The head of a soldering machine carries its iron out to the left. This part links the vertical carriage to the arm that holds the iron, and gives the sideways setting.

- Datum: the carriage's front face and, on it, the right-hand of the two M5 threads in use. The second thread is 24 mm to the left at the same height; both are 12 mm deep.
- In the basic setting, the arm's centreline is 59 mm left of the datum. It must be possible to set it from 5 mm right to 27 mm left of that, and lock it.
- The arm is 19 mm wide and runs front to back. Its underside is 7 mm above the threads, and one vertical M5 screw holds it 9.5 mm in front of the carriage. It must not swivel.
- Worst load: 62 N upward on the iron, 81 mm in front of the carriage.
- 1,200 needed yearly.

Two screws in one long slot let the bar slide and keep it level. The slot is 5.5 mm wide with end centres 55.5 mm apart: the 24 mm between the screws, plus 32 mm of travel, less a little play. A 9.5 mm wide step, 5.5 mm deep, sinks the heads.

At the far setting the iron is 62 mm beyond the outer screw. The bending there is 62 x 62 = 3.8 N m, about 5 MPa in a section 19 mm deep and 16 mm high, less the slot. Rolling off the carriage is the harder case: 62 x 81 / 8 = 628 N of pull, shared by two M5 screws.

A 1 mm deep seat, 19.15 mm wide, keeps the arm square with a single screw, whose thread goes through the 15 mm below it. The bar is 111 mm of milled 6061, tumbled to break the edges that hands touch during setting.

CAD program (CadQuery, mm):

```python
"""Cross bar. x runs to the rear from its front face, so the carriage's face is at x = 19. y runs to the left and z up, from the axis of the right-hand thread in the basic setting."""

import cadquery as cq

CLEAR = {3: 3.4, 4: 4.5, 5: 5.5, 6: 6.6}
COUNTERBORE = {3: 6, 4: 8, 5: 9.5}
AXIS_Y = 203.5
BAR_T, BAR_H, BAR_ENDS, BAR_Z, BAR_SINK = 19, 16, (-35.5, 75.5), 206, 5.5
BAR_BOLTS = (0, 24)
CROSS_RANGE = (-5, 27)
SLOT_PLAY = 0.25
IRON_Y = 262.5
PIVOT_Z = 220
ARM_W = 19
ARM_H = 14


def slot(a, b, width, depth):
    """A slot between the centres a and b."""
    return (
        cq.Workplane("YZ", origin=(0, (a + b) / 2, 0))
        .slot2D(b - a + width, width)
        .extrude(depth)
    )


BAR_SLOT = (BAR_BOLTS[0] - CROSS_RANGE[1] + SLOT_PLAY, BAR_BOLTS[1] - CROSS_RANGE[0] - SLOT_PLAY)
ARM_SEAT_Y, ARM_SEAT_Z = IRON_Y - AXIS_Y, PIVOT_Z - ARM_H / 2 - BAR_Z

arm_seat = cq.Workplane("XY", origin=(BAR_T / 2, ARM_SEAT_Y, ARM_SEAT_Z)).box(
    BAR_T, ARM_W + 0.15, BAR_H - ARM_SEAT_Z, centered=(True, True, False)
)
pivot_hole = (
    cq.Workplane("XY", origin=(BAR_T / 2, ARM_SEAT_Y, -BAR_H / 2))
    .circle(5 / 2)
    .extrude(BAR_H)
)

bar = (
    cq.Workplane("XY", origin=(0, BAR_ENDS[0], 0))
    .box(BAR_T, BAR_ENDS[1] - BAR_ENDS[0], BAR_H, centered=(False, False, True))
    .cut(slot(*BAR_SLOT, CLEAR[5], BAR_T))
    .cut(slot(*BAR_SLOT, COUNTERBORE[5], BAR_SINK))
    .cut(arm_seat)  # keeps the arm square
    .cut(pivot_hole)
)

result = bar
```
